The customer's tooling bolts onto this piece, the output face of a servo joint: 411 N m, 2,300 N and 900 N m of tilt at worst. Tools are changed often, and there is spray.

Millimetres; z from the module's rear face, angles from +x. The tooling's face is at z 125.

- Below lies the gear's circular spline, 110 outside, top face at z 118. Sixteen M5 screws from the tooling pass through to threads under it, on a 100 circle at 11.25° + n22.5°. On the same circle, at n90°, it has clearance holes over M4 threads, to hold the joint together without tooling.
- A disc 80 across and 3 thick lies under the flange, which centres it, over the spline's 82 bore. It may not reach below z 118. It is pulled up by M3 screws from below, on a 70 circle at 45° + n90°.
- A tube 30 across comes up the middle to z 124.
- O-rings keep the spray out of the gear: one in the spline's top face, 85 inside, presses on the flange's underside, and one on the disc's rim, 76 inside, on the face above the disc. The M3 screws seal under their heads.

Yearly need: 600.

Load passes straight through: the sixteen M5 screws clamp tooling, flange and spline together, and 411 N m needs only 3.4 kN in each. The flange must therefore be flat, hard-wearing and rustproof. I choose stainless 420, turned from a slice of bar and drilled from its face. The bar must be bought quenched and tempered, to about 800 MPa, for soft 420 wears and rusts sooner. Even so it withstands only plain water: salty spray would pit it.

A skirt, 115 outside and 3 deep, fits round the spline and centres the flange. The recess for the disc is 80 across and just as deep as the disc is thick, so the disc doesn't reach below the spline's face. That leaves 4 mm for the M3 threads and 7 mm at the bolt circle.

The four M4 heads sink into counterbores 4.5 deep and stay 0.5 under the face. The 30.5 mouth clears the tube by about a quarter of a millimetre. All 24 holes are broken by 0.2 at both ends, the four M4 ones in front at the rims of their counterbores; only their edges on the counterbores' floors, under the screws' heads, are not. With only the front edges of the M5 and M3 holes broken, 28 edges would stay sharp, and a burr on any of them could hold the tooling, the spline or the disc off its face. The rear ends are broken from behind, after the drilling.

The part in build123d (millimetres):

```python
"""Output flange."""

import math
from build123d import *

def polar(radius, angle):
    return radius * math.cos(math.radians(angle)), radius * math.sin(math.radians(angle))


def bolt_circle(diameter, count, first=0):
    return [polar(diameter / 2, first + 360 * k / count) for k in range(count)]


EDGE = 0.3
LEAD = 0.4
M3 = 3
M4_CLEAR = 4.5
M4_SINK = 8
M4_SINK_DEPTH = 4.5
M5_CLEAR = 5.5
FLANGE_D = 115
FLANGE_Z = 115
FACE_Z = 125
OUTPUT_PCD = 100
HOLE_EDGE = 0.2
OUTPUT_HOLES = bolt_circle(OUTPUT_PCD, 16, 11.25)  # for the load's 16 M5 screws
FLANGE_SCREWS = bolt_circle(OUTPUT_PCD, 4)
CARRIER_SCREWS = bolt_circle(70, 4, 45)
SPLINE_D = 110
SPLINE_TOP = 118
MOUTH_D = 30.5
CARRIER_D = 80
CARRIER_TOP = 121
FLANGE_OUTSIDE = [(FLANGE_D, FLANGE_Z, EDGE), (FLANGE_D, FACE_Z, 0.5)]
FLANGE_INSIDE = [
    (SPLINE_D, FLANGE_Z, LEAD), (SPLINE_D, SPLINE_TOP),  # skirt round the circular spline
    (CARRIER_D, SPLINE_TOP, EDGE), (CARRIER_D, CARRIER_TOP),  # recess for the tube carrier
    (MOUTH_D, CARRIER_TOP, EDGE), (MOUTH_D, FACE_Z, LEAD)]


def half_section(outside, inside):
    """Both outlines as points (radius, height), with their chamfers cut; the inner one runs back to the rear."""
    corners = outside + inside[::-1]
    points = [Vector(c[0] / 2, c[1]) for c in corners]
    outer, inner = [], []
    for k, (corner, point) in enumerate(zip(corners, points)):
        neighbours = (points[k - 1], points[(k + 1) % len(points)])
        cut = [point + (n - point).normalized() * corner[2] for n in neighbours] if len(corner) > 2 else [point]
        (outer if k < len(outside) else inner).extend((p.X, p.Y) for p in cut)
    return outer, inner


def turned(outside, inside):
    """The sketch to revolve about z."""
    outer, inner = half_section(outside, inside)
    with BuildSketch(Plane.XZ) as sketch:
        Polygon(*outer, *inner, align=None)
    return sketch.sketch


def from_front(points, z):
    """Places whose holes and screws point to the rear."""
    return [Location((x, y, z)) for x, y in points]


with BuildPart() as flange:
    revolve(turned(FLANGE_OUTSIDE, FLANGE_INSIDE), Axis.Z)
    with Locations(*from_front(FLANGE_SCREWS, FACE_Z)):
        CounterBoreHole(M4_CLEAR / 2, M4_SINK / 2, M4_SINK_DEPTH)
    for points, size in ((OUTPUT_HOLES, M5_CLEAR), (CARRIER_SCREWS, M3)):
        with Locations(*from_front(points, FACE_Z)):
            Hole(size / 2)
    # Both ends of every hole are broken, but not the counterbores' floors
    ends = [e for e in flange.edges().filter_by(GeomType.CIRCLE)
            if e.radius < M4_SINK and any(abs(e.center().Z - z) < 1e-3 for z in (FACE_Z, SPLINE_TOP, CARRIER_TOP))]
    chamfer(ends, HOLE_EDGE)

result = flange.part
```
